Fitters set options on a generator regulator by bridging two neighbouring terminal tabs. This is the bridging piece, pushed on and pulled off by hand from above. Take heights from the tab tips, in mm.

- Tabs: 6.3 wide, 0.8 thick, face to face at 5 centres, so 4.2 between faces.
- Each tab has a 1.8 hole centred 4.5 down and a 0.8 split down its middle. Tips are bevelled.
- Tabs widen at 8 down; the plastic that holds them starts at 8.5 down.
- A further tab stands 5 beyond the pair and must not be touched.
- Signal current only, 15 mA at most.
- Tabs and link count as live, on a supply of up to 264 V. The lid of the alternator's terminal box guards them, and the link is moved only with the set stopped and isolated.
- It must stay on under engine vibration, in damp air up to 70 °C.
- 100,000 a year.

One springy piece has to conduct, grip and latch, so it is stamped from 0.3 mm phosphor bronze and tinned.

It is a U that drops between the tabs, its legs lying on their facing sides. Each leg's edges curl round the tab and press on its far face. These four rolls are 6 mm high and grip both tabs without relying on the gap between them. They reach 4.2 mm from the middle, which leaves 2.9 mm to the next tab.

The rolls are cut back at the foot as a lead-in, and the leg ends turn inward by 30° to find the gap. The lowest point stops about 0.1 mm above the plastic.

A dimple 0.25 mm high on each leg sits in the tab's hole. On the way down its tip runs in the split, so it drops only the last 0.15 mm. The latch is therefore light, and its hold under vibration needs a test. The crown stands 2.8 mm above the tips for fingers to pull, which is little and needs a trial too.

CAD program (build123d, mm):

```python
"""Link. A U that drops between two blades; each leg's rolls reach round a blade and press on its far face.
The origin is midway between the blades and 6.7 below their tips, z up. ROOT_H and LINK_Z count from the board that the blades stand on."""

from build123d import *

SLOT_PITCH = 2.5
BLADE_W, BLADE_T, BLADE_L = 6.3, 0.8, 8  # IEC 61210 tab 6.3 x 0.8, split into two of 2.8 x 0.8
DETENT_DOWN = 4.5
ROOT_H = 7.5
LINK_T, LINK_W, LINK_H, LINK_R, LINK_Z = 0.3, 4.8, 9.5, 0.9, 8.8
LINK_SPAN = 2 * SLOT_PITCH - BLADE_T
ROLL_AT, ROLL_R, ROLL_H, ROLL_ANGLE = BLADE_W / 2, 0.9, 6, 274  # receptacle for a 6.3 x 0.8 tab, as sprung open by it
MOUTH_W, MOUTH_L = 0.5, 2.2  # lead-in at the foot of each roll
TOE_W, TOE_DOWN, TOE_ANGLE, TOE_L = 3.6, 0.3, 30, 0.9  # each leg's end is turned in, and finds the blade
DIMPLE_D, DIMPLE_H, DIMPLE_Z = 0.6, 0.25, ROOT_H + BLADE_L - DETENT_DOWN - LINK_Z  # latches in the detent
BASE = (Align.CENTER, Align.CENTER, Align.MIN)

with BuildPart() as link:
    with BuildSketch(Plane.YZ) as arch:
        Rectangle(LINK_SPAN, 2 * LINK_H)
        fillet(arch.vertices(), LINK_R + LINK_T)
        offset(amount=-LINK_T, mode=Mode.SUBTRACT)
        Rectangle(LINK_SPAN, LINK_H, align=Align.MIN, mode=Mode.INTERSECT)
    extrude(amount=LINK_W / 2)
    with Locations((0, LINK_SPAN / 2 - LINK_T)):
        Box(ROLL_AT, LINK_T, ROLL_H, align=Align.MIN)
        Box(TOE_W / 2, LINK_T, TOE_DOWN, align=(Align.MIN, Align.MIN, Align.MAX))
    revolve(link.faces().sort_by(Axis.X)[-1], Axis((ROLL_AT, LINK_SPAN / 2 + ROLL_R, 0), (0, 0, 1)), ROLL_ANGLE)
    revolve(link.faces().sort_by(Axis.Z)[0], Axis((0, LINK_SPAN / 2 - LINK_T - LINK_R, -TOE_DOWN), (-1, 0, 0)), TOE_ANGLE)
    extrude(link.faces().sort_by(Axis.Z)[0], TOE_L)
    with BuildSketch(Plane.YZ):
        with Locations((LINK_SPAN / 2 + BLADE_T, 0)):
            Polygon((0, 0), (MOUTH_W, 0), (0, MOUTH_L), align=None)
    extrude(amount=ROLL_AT, mode=Mode.SUBTRACT)
    mirror(about=Plane.YZ)
    for inset, mode in ((0, Mode.ADD), (LINK_T, Mode.SUBTRACT)):
        with Locations(Location((0, LINK_SPAN / 2 - inset, DIMPLE_Z), (-90, 0, 0))):
            Cone(DIMPLE_D / 2 + DIMPLE_H, DIMPLE_D / 2, DIMPLE_H, align=BASE, mode=mode)
    mirror(about=Plane.XZ)

result = link.part
```
